In the pump of a steering drive, a 6 mm steel ball traps the ram's oil at up to 125 bar, and a sliding shuttle lifts it when oil must return. We need the seat for that ball, 800 a year. Distances run outward from the middle of the valve bore. The shuttle, 10 mm across, ends at 7.2 mm and must be stopped after 2 mm of travel; its 2.5 mm pin reaches 18.7 mm at rest and has to pass through the seat. Pump oil enters the 10 mm bore from the side, up to 10.5 mm out. The bore widens to 12 mm at 14 mm and to 13 mm at 20 mm, where the ram's oil is. A closing plug's flat face stands at 31.5 mm. The ball lifts 1.8 mm against a light 5 mm spring, and flow reaches 55 cm³/s.

One turned piece does three jobs: stop for the shuttle, seat for the ball and cage around it. That keeps all three in line.

The inner end is an 8 mm nose that stops the shuttle at 9.2 mm. Oil flows round it in the 10 mm bore and in through two 3 mm windows. The orifice is 4.5 mm, which leaves 11 mm² beside the shuttle's pin, or 5 m/s at full flow. The ball rests on a 75 degree cone at a 4.76 mm circle. Its underside is then at 19.0 mm, 0.3 mm beyond the resting pin, so the ball closes fully and still lifts 1.7 mm.

A 12.03 mm body is pressed into the 12 mm bore against its shoulder. The outer cage, 6.3 mm inside, guides ball and spring, with two more windows for the oil. It ends at 31.4 mm, so the plug stops the seat from backing out. The steel is 16MnCr5, hardened, with the cone ground for a tight line.

CAD program (CadQuery, mm):

```python
"""Check seat."""

import math
import cadquery as cq

PRESS = 0.03
LAND_OUT = 7.2
SHUTTLE_STROKE = 2
CHECK_D, CHECK_SHOULDER, CHECK_SEAT, CHECK_END, CHECK_NOSE_D, CHECK_CAGE_D, CHECK_CAGE_BORE = 12, 14, 20, 31.4, 8, 9.5, 6.3  # the plug backs the cage
CHECK_ORIFICE = 4.5
CHECK_WINDOW = 3
CHECK_CONE, CHECK_CONE_D = 75, 4.9  # the ground seat: its included angle and its outer diameter


def tand(a):
    return math.tan(math.radians(a))


CHECK_START = LAND_OUT + SHUTTLE_STROKE
CHECK_WINDOWS = [(CHECK_START + CHECK_SHOULDER) / 2, CHECK_SEAT + 2.2]
CHECK_RIM = CHECK_SEAT + (CHECK_CONE_D - CHECK_ORIFICE) / 2 / tand(CHECK_CONE / 2)


def turned(points):
    """A turned piece about Z, from the radius and height of each corner."""
    return cq.Workplane("XZ").polyline(points).close().revolve(360, (0, 0, 0), (0, 1, 0))


r = (CHECK_D + PRESS) / 2
nose_r, cage_r = CHECK_NOSE_D / 2, CHECK_CAGE_D / 2

body = turned([
    (0, CHECK_START),
    (nose_r - 0.2, CHECK_START),
    (nose_r, CHECK_START + 0.2),
    (nose_r, CHECK_SHOULDER),
    (r - 0.25, CHECK_SHOULDER),
    (r - 0.25, CHECK_SHOULDER + 0.5),
    (r, CHECK_SHOULDER + 1),
    (r, CHECK_SEAT),
    (cage_r, CHECK_SEAT),
    (cage_r, CHECK_END - 0.3),
    (cage_r - 0.3, CHECK_END),
    (0, CHECK_END),
])

bore = turned([
    (0, CHECK_START),
    (CHECK_ORIFICE / 2, CHECK_START),
    (CHECK_ORIFICE / 2, CHECK_SEAT),
    (CHECK_CONE_D / 2, CHECK_RIM),
    (CHECK_CAGE_BORE / 2, CHECK_RIM),
    (CHECK_CAGE_BORE / 2, CHECK_END),
    (0, CHECK_END),
])

windows = (
    cq.Workplane("YZ")
    .pushPoints([(0, z) for z in CHECK_WINDOWS])
    .circle(CHECK_WINDOW / 2)
    .extrude(CHECK_D / 2, both=True)
)

result = body.cut(bore).cut(windows)
```
